At the top of each transformer coil, the inner section of the 480 V primary needs an insulating end packing that holds its turns in place and apart from the core's yoke. The section measures 98 × 187 mm inside, with 5 mm corner radii, and 117 × 206 mm outside; its top turn lies 10 mm below the coil's end, and the yoke 6 mm above that end. A 6 × 1.8 mm start lead rises from the first turn, flat against the section's inner face at the front and 25 mm right of the middle, while blocks 12 mm wide press on the coil's end at the middle of front and back with about 0.7 MPa; the winding averages up to 190 °C, and 1,200 packings are needed a year.

This packing has to fill the winding's end, carry the blocks' pressure and still let a lead out. I wind it from aramid edge strip beside the conductor, to the same 9.5 mm build, so it follows the coil's real shape and needs no tool of its own. Aramid suits a winding at 190 °C.

At 10 mm high it comes level with the coil's end, and the live turns stay 10 + 6 = 16 mm from the yoke.

Only the first wraps stop at each side of the lead. They leave a gap 7 mm wide and 2.3 mm deep, which gives the lead 0.5 mm of play at both edges and over its outer face. The other 7.2 mm of the build runs on unbroken, so the collar stays a closed ring and holds the lead in. The gap begins 21.5 mm from the middle. The blocks reach only 6 mm, so they press on full material.

CAD program (CadQuery, mm):

```python
"""HV start collar."""

import cadquery as cq

COLLAR_H = 10
DUCT = 10
BORE_W, BORE_D, BORE_R = 62, 111, 2
LAYERS = {  # from the limb outward: the duct under the layer, and its build
    "tube": (0, 2),
    "LV inner": (0, 7.5),  # two layers
    "LV outer": (DUCT, 7.5),  # two layers
    "barrier": (DUCT, 1),
    "HV inner": (0, 9.5),  # four layers
    "HV outer": (DUCT, 7),  # three layers; the last runs downward, and is tapped at every fifth turn from the 70th
}
HV_WIRE = (6, 1.8)
STICK_W = 8
HV_START_X = 25  # from the coil's middle to the middle of the start lead
LEAD_PLAY = 0.5  # round a start lead, in its collar
UP = (True, True, False)


def layer(name):
    """Width, depth and corner radius of a coil layer's inside and of its outside."""
    w, d, r = BORE_W, BORE_D, BORE_R
    for key, (duct, build) in LAYERS.items():
        if duct:
            r = STICK_W / 2  # it turns round the heads of the sticks
        inside = (w, d + 2 * duct, r)
        w, d, r = w + 2 * build, d + 2 * (duct + build), r + build
        if key == name:
            return inside, (w, d, r)


def rounded_block(w, d, r, height):
    return cq.Workplane("XY").rect(w, d).extrude(height).edges("|Z").fillet(r)


def make_layer(name, height):
    inside, outside = layer(name)
    return rounded_block(*outside, height).cut(rounded_block(*inside, height))


def make_start_collar(name, x, lead_w, lead_t):
    """Its first wraps leave a gap, where the lead rises from the winding's first turn."""
    gap = (
        cq.Workplane("XY")
        .box(lead_w + 2 * LEAD_PLAY, 2 * (lead_t + LEAD_PLAY), COLLAR_H, centered=UP)
        .translate((x, -layer(name)[0][1] / 2, 0))
    )
    return make_layer(name, COLLAR_H).cut(gap)


result = make_start_collar("HV inner", HV_START_X, *HV_WIRE)
```
